This lid covers the tank of a misting robot and lifts off by hand. Zero: atomizer centre, top face of its shell; y backward.
- Shell opening: x ±140, narrowing to ±139.7 at −18, front edge y −130, ledge at −3, 5 wide. At the rear it is open down to −58 for fingers. The shell's rear face is at y 188, its top edge rounded R25. A frame stands 16 behind it, and hands reach through its two openings, each 129 wide.
- A mist pipe's foot, 106 square, stands on the lid at (0, 8) with about 6 N. Its keyed spigot, 79 across, passes through.
- Liquid is poured in at (−78, 103) and must reach a tank neck, whose top is at −35 and is there 107 outside and 104.5 inside. The neck's bung, 103.6 across, is first pulled out through the lid. The tank's roof is flush with the neck, and a rim round it, up to −9, holds a spill.
- A cap, 111.2 across and 1.5 thick, with a 106 plug 1.5 deep below it, lies flush there.
- Splashed with disinfectant; visible; 600 a year.

A curved edge, a funnel and a flush rebate in one thin piece call for injection moulding. ABS gives a good visible face. The wall is 3, so the lid lies on the ledge with its top flush.

The rear edge follows the shell's R25 curve and ends 18 below the top. Fingers reach under it from the recess, so no handle is needed. The play is 0.4 at the front and 0.3 to 0.9 at the sides.

A skirt with a 2 mm wall runs down round the filler opening and stops 3 above the tank's neck. Its bore widens from 106 to 107, which is its draft and also clears the cap's plug and the neck's bung. At the bottom it is 0.75 a side wider than the neck's mouth, so what runs down the wall lands on the neck's rim; what doesn't run in from there stays on the tank's roof, inside its rim. A rebate, 112 across and 1.5 deep, takes the cap.

The pipe's hole is 83.4, so the keyed spigot passes with about 2 to spare, and the foot hides its edge. Grooves 1.2 wide and 0.4 deep form a diamond field with a border on top.

The part in CadQuery (millimetres):

```python
"""Lid. Drops into the shell; its rear edge curves down as a grip. A skirt leads what is poured into the tank's neck.
Heights count from the atomizer's underside: the shell's top face, the brief's zero, is z = 375."""

from math import radians, tan
import cadquery as cq

ATOM_D = 382
ATOM_H = 375
SEAM_Z = 144.5
WALL = 3
DRAFT = 0.75
BROW_R = 25
LID_W = 280
LID_FRONT = -130
LID_LIP_Z = 357
LID_PLAY = 0.4
LID_GRID, LID_GROOVE, LID_BORDER = 24, (1.2, 0.4), 6
FILLER_AT = (-78, 103)
FILL_CAP_D = 112
FUNNEL, FUNNEL_WALL, FUNNEL_Z = (106, 107), 2, 343  # the lid's skirt, down to the tank's neck; its bore below and above
PIPE_Y = 8
SOCKET_D = 73.4

SLOPE = tan(radians(DRAFT))


def flank(size, z, inset=0):
    """Half the atomizer's width or depth at a height; it is widest at the seam."""
    return size / 2 - inset - abs(z - SEAM_Z) * SLOPE


def shell_body(inset):
    """The upper half as one solid, as wide as the lid; with an inset, the room in it."""
    top = ATOM_H - inset
    low, high = flank(ATOM_D, SEAM_Z, inset), flank(ATOM_D, top, inset)
    return (
        cq.Workplane("YZ")
        .polyline([(-low, SEAM_Z), (low, SEAM_Z), (high, top), (-high, top)])
        .close()
        .extrude(LID_W / 2, both=True)
        .edges("|X and >Z")
        .fillet(BROW_R - inset)
    )


LID_BACK = flank(ATOM_D, ATOM_H) - BROW_R  # where the lid begins to curve down


def diamonds(angle):
    """The grooves that run one way across the lid."""
    return (
        cq.Workplane("XY", origin=(0, PIPE_Y, ATOM_H))
        .transformed(rotate=(0, 0, angle))
        .rarray(LID_GRID, 1, 17, 1)
        .rect(LID_GROOVE[0], 2 * LID_W)
        .extrude(-LID_GROOVE[1])
    )


def funnel(out):
    """The bore of the lid's skirt, or so far outside it."""
    return cq.Solid.makeCone(
        FUNNEL[0] / 2 + out, FUNNEL[1] / 2 + out, ATOM_H - FUNNEL_Z, pnt=cq.Vector(*FILLER_AT, FUNNEL_Z)
    )


def grown(size, by):
    return tuple(length + 2 * by for length in size)


x, field = LID_W / 2 - LID_PLAY - 0.2, grown((LID_W, LID_BACK - LID_FRONT), -LID_BORDER)


def panel(by):
    """The patterned field as a plate of the grooves' depth, grown by so much."""
    return (
        cq.Workplane("XY", origin=(0, (LID_FRONT + LID_BACK) / 2, ATOM_H))
        .rect(*grown(field, by))
        .extrude(-LID_GROOVE[1])
    )


# diamond pattern, with a groove round it
border = (
    panel(LID_GROOVE[0] / 2)
    .edges("|Z")
    .fillet(1 + LID_GROOVE[0] / 2)
    .cut(panel(-LID_GROOVE[0] / 2).edges("|Z").fillet(1 - LID_GROOVE[0] / 2))
)
top_plane = cq.Workplane("XY", origin=(0, 0, ATOM_H))
pattern = (
    diamonds(45)
    .union(diamonds(-45))
    .intersect(panel(0))
    .union(border)
    .cut(top_plane.center(*FILLER_AT).circle(FILL_CAP_D / 2 + 2).extrude(-WALL))
    .cut(top_plane.center(0, PIPE_Y).circle(SOCKET_D / 2 + 8).extrude(-WALL))
)

extent = (
    cq.Workplane("XZ", origin=(0, LID_FRONT + LID_PLAY, 0))
    .polyline([(-x, LID_LIP_Z), (x, LID_LIP_Z), (x - 0.3, ATOM_H), (0.3 - x, ATOM_H)])
    .close()
    .extrude(-ATOM_D)
)

lid = (
    shell_body(0)
    .cut(shell_body(WALL))
    .intersect(extent)
    .union(funnel(FUNNEL_WALL))
    .cut(pattern)
    .copyWorkplane(cq.Workplane("XY", origin=(0, 0, ATOM_H)))
    .pushPoints([(0, PIPE_Y)])
    .hole(SOCKET_D + 10)
    .cut(funnel(0))
    .pushPoints([FILLER_AT])
    .hole(FILL_CAP_D, WALL / 2)
)

result = lid
```
